- Bottom cross member of a forklift mast's innermost frame. It joins the two rails and carries the central lift ram.
- Datum: x rearwards from the rails' rear faces, y from the centreline.
- The rails stand at y = ±242 to ±292.
- The ram's 80 mm barrel stands on top at x = 27, y = 0, with an M20 stud. It pushes down with 34 kN, or 48 kN at the relief valve.
- Two lifting chains pull up at x = 44, y = ±285.5, about 10 kN each, on M16 anchors.
- The next frame's rails begin at y = ±296, with rear faces also at x = 0, and slide past.
- A fixed tie passes at x = 83, and hose clamps at y = ±315. In front, chain lugs pass at x = −7, between y = ±46 and ±115.
- 300 frames a year.

The ram pushes in the middle while rails and chains hold the ends, so this is a beam. I flame-cut it from 50 mm S355 plate and weld it behind the rails.

It reaches 69 mm back, short of the fixed tie. Each end runs out to y = ±305, so there is metal round the chain anchors' 17.5 mm holes. Beyond the rails the front edge steps back to x = 4, which lets the next frame slide past with 4 mm of air. A round boss of 42 mm radius seats the ram's barrel. It bulges forward to x = −15, but only between the passing chain lugs.

Taking the ends as free and the span as the 571 mm between the chains, 34 kN gives 34 × 0.571 / 4 = 4.9 kN m. At the ram's 22 mm hole 62 mm of width remains, so the section modulus is 62 × 50² / 6 = 25,800 mm³ and the stress 188 MPa. At the relief valve's 48 kN it is about 265 MPa, still below yield.

The model, in build123d:

```python
"""Inner foot."""

from build123d import *

SIDES = (-1, 1)
CLEAR = {3: 3.4, 4: 4.5, 5: 5.5, 6: 6.6, 8: 9, 10: 11, 12: 13.5, 16: 17.5, 20: 22}
HEAVY = 50
GAP = 4
RAIL_WIDE = 50
OUTER_Y = 400
MIDDLE_Y = OUTER_Y - RAIL_WIDE - GAP
INNER_Y = MIDDLE_Y - RAIL_WIDE - GAP
FREE_RAM = (80, 70, 60, 1430, 70)  # the central ram's tube, bore, rod, barrel length and gland; it lifts at 88 bar
FREE_X = 27
CHEEK_Y = 307
SHEAVE_X = 103
CHAIN_DEEP = 18.1
TREAD_R = 50
CHAIN_R = TREAD_R + round(CHAIN_DEEP / 2)
SHEAVE_WIDE = 42
SPACE = 0.5
STAGE_CHAIN_Y = CHEEK_Y - SPACE - SHEAVE_WIDE / 2
INNER_FOOT_PLAN = [(68, CHEEK_Y - 2, 10), (GAP, CHEEK_Y - 2), (GAP, INNER_Y + 2), (0, INNER_Y - 2)]  # its ends stand clear of the middle rails


def outline(points):
    """A face through (u, v) corners; a third number rounds that corner."""
    face = Face(Wire.make_polygon([p[:2] for p in points]))
    for p in points:
        if len(p) > 2:
            face = face.fillet_2d(p[2], [face.vertices().sort_by_distance((p[0], p[1], 0))[0]])
    return face if face.normal_at().Z > 0 else -face


def both_sides(points):
    """The corners of one half, and their mirror images across v = 0."""
    return points + [(p[0], -p[1], *p[2:]) for p in reversed(points) if p[1]]


def holes(spots, d, depth=None):
    with Locations(*spots):
        Hole(d / 2, depth)


with BuildPart() as foot:
    with BuildSketch():
        add(outline(both_sides(INNER_FOOT_PLAN)))
        with Locations((FREE_X, 0)):
            Circle(FREE_RAM[0] / 2 + 2)
    extrude(amount=-HEAVY)
    holes([Pos(FREE_X, 0, 0)], CLEAR[20])
    holes([Pos(SHEAVE_X - CHAIN_R, side * STAGE_CHAIN_Y, 0) for side in SIDES], CLEAR[16])

result = foot.part
```
